Job: the moving member of a self-sealing coolant valve. It fills the gap between a fixed stem and the housing, flush with both at the front, and a mating nose pushes it back to open the flow.

Zero is the front face. The housing bore is 11 mm, with a 1 mm cord O-ring in a groove at 0.6 to 1.9 mm (floor 12.5 mm) that rubs on your part when shut. The stem's head is 6.9 mm across, with a 1 mm cord O-ring at 1.7 to 3.0 mm (floor 5.4 mm). From 3.5 mm the head tapers at 30° from the face's plane to a 3 mm rod; this is your stop.

The spring is 10.6 mm outside, 8.2 mm inside and 32.5 mm free, at 2.9 N/mm; it is solid at 11.4 mm. It stands on a web at 28.2 mm and should give at least 25 N when shut.

Travel must reach 10 mm, and end before the spring is solid. Coupled, the ring rests 7 mm back, its tail clear of the ports in the web; there, pass 5 l/min through at least 20 mm². Glycol, 60 bar from behind when shut, 500 cycles. Quantity: 5,000 yearly.

Low drag matters, because 25 N or so of spring must always close the valve. The front land is therefore 10.7 mm across and squeezes the housing's O-ring by only 10%. Behind it the ring is 10.9 mm, with a groove for its own 1 mm cord O-ring, squeezed 20% in the bore.

Inside, a 7 mm bore seals on the stem's O-ring. It then narrows over a conical seat to a 6.2 mm throat, which leaves 23 mm² round the rod. At 60 bar the seat takes 339 N of pressure and 26 N of spring on 7.2 mm², about 51 MPa.

The spring seats at 4.8 mm, which sets the 26 N. A 7.9 mm skirt runs inside the coils, keeps them off the seal bore, and meets the web after 10.25 mm, with the spring still 1.75 mm from solid.

It is turned from 6061-T6: skirt first, then face, lands, groove and seat in one chucking so that they run true. After hard anodising, the bore and front land are polished for the O-rings. Chamfered ends protect the cords.

The model, in CadQuery:

```python
"""Valve ring."""

from math import radians, tan
import cadquery as cq

EDGE = 0.2  # broken edges
LEAD, LEAD_L = 0.25, 0.6  # lead-in for an O-ring, a side and along
GLAND = 0.8
GLAND_W = 1.3
PLAY = 0.1  # of the valve's fits; the anodising takes half
WEB_AT = 15
FACE_AT = -13.2  # the front face; this and WEB_AT count from a shoulder on the housing, the outlines below from the front face
BORE = 11
STROKE = 10.25  # ends with the skirt on the web
RING_L, RING_BORE, THROAT = 4.8, 7, 6.2  # the throat leaves 23 mm2 round the rod
FRONT_D, FRONT_L = 10.7, 1.8  # squeezes the housing's O-ring by only 10%, for little drag; the mating nose is 10.9
SKIRT_D = 7.9  # keeps the spring off the seal bore, and ends the stroke on the web
OUTER_SEAL_AT = 2.7
HEAD_L = 3.5
SEAT_ANGLE = 30
SPRING_D = 10.6
STEM_SHOULDER = WEB_AT - FACE_AT
SKIRT_TO = STEM_SHOULDER - STROKE
RING_D = BORE - PLAY
HEAD_D = RING_BORE - PLAY
OUTER_SEAL_D = BORE - 2 * GLAND


def on_seat(d):
    """A point of the cone behind the stem's head, on which the valve ring shuts."""
    return d, HEAD_L + (HEAD_D - d) / 2 * tan(radians(SEAT_ANGLE))


RING_FRONT = [(FRONT_D - 2 * LEAD, 0), (FRONT_D, LEAD_L), (FRONT_D, FRONT_L), (RING_D, FRONT_L + EDGE)]
RING_GROOVE = [
    (RING_D, OUTER_SEAL_AT), (OUTER_SEAL_D, OUTER_SEAL_AT),
    (OUTER_SEAL_D, OUTER_SEAL_AT + GLAND_W), (RING_D, OUTER_SEAL_AT + GLAND_W)]
RING_REAR = [
    (RING_D, RING_L - (RING_D - SPRING_D) / 2), (SPRING_D, RING_L),
    (SKIRT_D, RING_L), (SKIRT_D, SKIRT_TO - EDGE), (SKIRT_D - 2 * EDGE, SKIRT_TO)]
RING_INSIDE = [(RING_BORE + 2 * LEAD, 0), (RING_BORE, LEAD_L), on_seat(RING_BORE), on_seat(THROAT), (THROAT, SKIRT_TO)]


def section(outside, inside):
    """The half section between two outlines."""
    return [(d / 2, z) for d, z in outside + inside[::-1]]


result = (
    cq.Workplane("XZ")
    .polyline(section(RING_FRONT + RING_GROOVE + RING_REAR, RING_INSIDE))
    .close()
    .revolve(360, (0, 0), (0, 1))
)
```
